- Swings a roller up against the crown of a pipe, on the roof of a crawler.
- Datum: the pivot axis; x along it, y toward the roller, z square to both, away from the roof.
- Pivot: a fixed sleeve of 6.94 mm between ears 29.6 mm apart. The floor lies 8 mm under the axis.
- Roller: 38 mm across, 21 wide, axis at y 50, on an M5 bolt with bushes 25.6 mm long in all, which the bolt clamps.
- Two springs around the sleeve, 11.8 mm across and 24 mm long together, each push up on the arm with a 20 mm leg.
- Range: 10° to 61° above the roof. At 61° it must stop on two screw heads at x ±9.5, 8 mm behind the pivot and 2.6 below it.
- Load at the roller: 26 N, or 70 N if it catches on a joint.
- Water and grit; 400 needed yearly.

A channel suits this job: its web takes the push of the springs, and its sides hold both axes. I cut it from 1.5 mm 304 and fold it 29 mm wide, which leaves 0.3 mm to each ear.

The web's inner face is 6.5 mm from the pivot axis, 0.6 clear of the coils. It ends at y 28, about 4 mm short of the roller, and the sides run on as an open fork. There 70 N square to the arm gives 70 × 22/60 = 26 MPa.

At the back the web ends at y −6.5. With the arm at 61° that edge comes down on the two screw heads, so the stop needs no extra part on the arm. Under the pivot the sides are rounded to 6 mm and clear the floor.

The fork is 26 mm wide inside, and the bolt closes it by 0.4 onto the bushes. Both pairs of holes are made through both sides after folding, so the roller runs parallel to the pivot.

The model, in CadQuery:

```python
"""Arm. Turns about the x axis; the web lies toward +z."""

import math

import cadquery as cq

CLEAR = {3: 3.4, 5: 5.2}
LEAD = 0.3
ARM_T = 1.5
ARM_L = 50
ARM_W = 29
ARM_HEEL_R = 6
WEB_OUT, WEB_BACK, WEB_FRONT = 8, 6.5, 28
SLEEVE_D = 7
FORK_R = WEB_OUT - 2 * ARM_T


def half_channel(width, t):
    """Half the floor and one bend of the web, with x and z of the arm as x and y."""
    bend = width / 2 - 2 * t
    c = math.sqrt(0.5)
    return (
        cq.Workplane("XZ", origin=(0, -WEB_BACK, 0))
        .moveTo(0, WEB_OUT)
        .lineTo(bend, WEB_OUT)
        .threePointArc((bend + 2 * t * c, FORK_R + 2 * t * c), (width / 2, FORK_R))
        .lineTo(width / 2 - t, FORK_R)
        .threePointArc((bend + t * c, FORK_R + t * c), (bend, WEB_OUT - t))
        .lineTo(0, WEB_OUT - t)
        .close()
    )


def arm_side_outline():
    """A side of the arm from the end of its bend down, with y and z of the arm as x and y."""
    heel = ARM_HEEL_R - WEB_BACK
    c = math.sqrt(0.5)
    return (
        cq.Workplane("YZ", origin=(ARM_W / 2 - ARM_T, 0, 0))
        .moveTo(ARM_L, FORK_R)
        .lineTo(-WEB_BACK, FORK_R)
        .lineTo(-WEB_BACK, 0)
        .threePointArc((heel - ARM_HEEL_R * c, -ARM_HEEL_R * c), (heel, -ARM_HEEL_R))
        .lineTo(WEB_FRONT, -ARM_HEEL_R)
        .lineTo(ARM_L, -FORK_R)
        .threePointArc((ARM_L + FORK_R, 0), (ARM_L, FORK_R))
        .close()
    )


web = half_channel(ARM_W, ARM_T).extrude(-(WEB_BACK + WEB_FRONT))
side = arm_side_outline().extrude(ARM_T)
for y, d in ((0, SLEEVE_D), (ARM_L, CLEAR[5])):
    side = (
        side.faces(">X")
        .workplane(origin=(0, 0, 0))
        .pushPoints([(y, 0)])
        .cskHole(d, d + 2 * LEAD, 90, depth=ARM_T)
    )

result = web.union(side).mirror("YZ", union=True)
```
